This is the moving half of the folding joint on a drone's arm. Axes: x along the arm's tube, y toward the folding side, z along the hinge pin.

- Hinge pin at (0, 13), in two bushes 14 mm outside and 8 mm long. The cheeks beside it are 59 mm apart down to y −6, narrow to 56 mm below that, and end at x 47; a wall joins them at y −28.6, the wall behind it is at x −31; it turns 119°.
- Carbon tube, 50 mm outside, from x 17 outward; bonded, and pegged by M5 set screws at x 40.
- Cables pass from the hinge into the tube.
- Two stop screws meet it at x 31, y −28, z ±9.
- A latch with hooks 25.6 mm apart pulls a 5 × 35 mm cross pin at (58, −37) with 1.2 kN.
- A 5 mm sprung bolt at y −39.5 slides in toward −x and must be pushed back, then drop in 3 mm, its tip at x 82.
- Rotor thrust 330 N at x 661, leaning 20° from the pin's direction.
- Outdoors, wet; 12,000 yearly.

Eyes, tube seat, stop pad and latch catch must hold their places to one another, so they belong in one piece. At 12,000 a year that is a die casting in A380, bored and faced where it fits, then painted with those bores and faces masked.

The tube seat is 50.1 mm across and 68 mm deep, in a barrel 56 mm outside. At the peg holes 330 N × 0.621 m is 205 N m, or about 38 MPa on the barrel alone.

The eyes are faced to 58.8 mm, 0.1 mm clear of each cheek, and rounded at 15 mm about the pin so that they turn inside the wall behind. Set this far apart, the bushes see about 4 kN each. Between them the casting is open, and a 38 mm throat leads the cables into the tube.

The catch lug is 24.6 mm wide, to sit between the hooks. Beside it a 37° ramp, 4 mm high, pushes the bolt back before it drops into a 5.2 mm hole.

CAD program (CadQuery, mm):

```python
"""Arm socket."""

import math
import cadquery as cq


def slope(length, angle):
    return length * math.tan(math.radians(angle))


TUBE_START = 17
TUBE_SEAT = 50.1
DRAFT = 1.5
STOCK = 0.3
COVE = 0.8
PIN_Y = 13
BUSH_D = 14
BUSH_L = 8
DOWEL_D = 5
ROOT_GAP = 29.5
ROOT_EDGE = 17
ROOT_LEDGE = -6
EAR_START = 27
SOCKET_R, SOCKET_H, SOCKET_START, COLLAR, COLLAR_H, SOCKET_END, SOCKET_BORE, EYE_R = 28, ROOT_GAP - 0.1, 14, (48, 52.5), 34, 85, 38, 15
SOCKET_PEG = (40, 0)  # screws through socket and tube
LEVER_AT = (43, -40.5)
CATCH_AT = (58, -37)
LUG_H = 12.3
BOLT_RAMP = 4
BOLT_RAMP_ANGLE = 37
BOLT_Y = 1
BOLT_D = 5


def outline(corners):
    """A sketch through corners (x, y) or (x, y, radius)."""
    sketch = cq.Sketch().polygon([c[:2] for c in [*corners, corners[0]]])
    for x, y, radius in (c for c in corners if len(c) > 2):
        sketch.reset().vertices(cq.selectors.NearestToPointSelector((x, y, 0))).fillet(radius)
    return sketch.reset()


def drawn(corners, half, angle=DRAFT):
    """Extrudes an outline both ways from a parting plane, with draft."""
    lump = cq.Workplane("XY").placeSketch(outline(corners)).extrude(half, taper=angle)
    return lump.union(lump.mirror("XY"))


def spun(profile):
    """Revolves a profile of (radius, x) about x."""
    return (
        cq.Workplane("XZ")
        .polyline(profile)
        .close()
        .revolve(360, (0, 0), (0, 1))
        .rotate((0, 0, 0), (0, 1, 0), 90)
    )


def socket_throat():
    """The room between the eyes, and the cables' way into the tube."""
    half, r = SOCKET_H - BUSH_L - 0.4, SOCKET_BORE / 2
    room = (
        cq.Workplane("XZ", origin=(0, 35, 0))
        .placeSketch(outline([(SOCKET_START, -half, 2), (-50, -half - slope(64, 1.8)), (-50, half + slope(64, 1.8)), (SOCKET_START, half, 2)]))
        .extrude(70)
    )
    return room.union(spun([(0, SOCKET_START), (r, SOCKET_START), (r - 0.3, TUBE_START + STOCK), (0, TUBE_START + STOCK)]))


def socket_casting():
    r, (x, y), pad, top = SOCKET_R, CATCH_AT, ROOT_LEDGE + 0.8, SOCKET_H + STOCK
    crest = LEVER_AT[1] + BOLT_Y - BOLT_D / 2 - 1
    foot = crest - slope(BOLT_RAMP, 90 - BOLT_RAMP_ANGLE)

    pocket = (
        cq.Workplane("XY", origin=(0, 0, -top - 1))
        .placeSketch(outline([(SOCKET_START + 3, PIN_Y, 3), (COLLAR[0] - 1, PIN_Y, 3), (COLLAR[0] - 1, r - 3, 3), (SOCKET_START + 3, r - 3, 3)]))
        .extrude(top + 1 - 19, taper=3)
        .cut(cq.Workplane("YZ").circle(r).extrude(SOCKET_END))
    )

    collar = drawn([(COLLAR[0], -r - 0.8), (COLLAR[1], -r - 0.8), (COLLAR[1], r + 0.4), (COLLAR[0], r + 0.4)], COLLAR_H, angle=1)
    collar = (
        collar.edges()
        .filter(lambda e: e.Center().y < -r and abs(e.Center().z) > COLLAR_H - 1)
        .fillet(ROOT_EDGE - 3)
    )

    socket = (
        spun([(0, SOCKET_START - 2), (r, SOCKET_START - 2), (r, SOCKET_END), (0, SOCKET_END)])
        .intersect(drawn([(SOCKET_START - 1.5, -40), (99, -40), (99, 40), (SOCKET_START - 1.5, 40)], 40))
        .union(drawn([(COLLAR[0] + 2, r + 0.4), (-EYE_R, r + 0.4, EYE_R), (-EYE_R, PIN_Y - EYE_R - 0.4, EYE_R), (COLLAR[0] + 2, pad)], top, angle=1))
        .union(collar)
        .union(drawn([(EAR_START - 2, -20), (EAR_START - 2, -r - 0.2, 1), (x - 3, -r - 0.2, 1.5), (x - 6, y - 5.5, 5), (x + 6.6, y - 5.5, 5), (x + 2, -20)], LUG_H))
        .union(drawn([(x, -20), (x, y - 4), (SOCKET_END - 6, y - 4), (SOCKET_END - 6, -20)], 2))
        .union(drawn([(SOCKET_END - 8, -20), (SOCKET_END - 8, foot, 2), (SOCKET_END - BOLT_RAMP, foot, 1), (SOCKET_END, crest), (SOCKET_END - 0.5, -20)], 4.5))
        .cut(socket_throat())
        .cut(pocket)
        .cut(pocket.mirror("XY"))
    )

    # Rounds the sharp inside corners of the pockets.
    upper, lower = (
        cq.selectors.BoxSelector(
            (SOCKET_START + 2.5, PIN_Y - 0.5, s * 18),
            (COLLAR[0] - 0.5, r - 2, s * 26),
            boundingbox=True,
        )
        for s in (1, -1)
    )
    return socket.edges(upper + lower).fillet(COVE)


socket = socket_casting()
facing = (
    cq.Workplane("XY")
    .box(COLLAR[0] - 0.3 + 20, 80, 40 - SOCKET_H, centered=(False, True, False))
    .translate((-20, 0, SOCKET_H))
)
socket = socket.cut(facing).cut(facing.mirror("XY"))
socket = socket.cut(
    spun([(0, TUBE_START), (TUBE_SEAT / 2, TUBE_START), (TUBE_SEAT / 2, SOCKET_END - 0.8), (TUBE_SEAT / 2 + 0.8, SOCKET_END), (0, SOCKET_END)])
)
for d, at in ((BUSH_D, (0, PIN_Y)), (DOWEL_D, CATCH_AT), (5, SOCKET_PEG)):
    socket = socket.cut(cq.Workplane("XY", origin=(*at, -SOCKET_H)).circle(d / 2).extrude(2 * SOCKET_H))
socket = socket.cut(
    cq.Workplane("YZ", origin=(SOCKET_END - BOLT_RAMP - 1, LEVER_AT[1] + BOLT_Y, 0))
    .circle((BOLT_D + 0.2) / 2)
    .extrude(BOLT_RAMP + 1)
)

result = socket
```
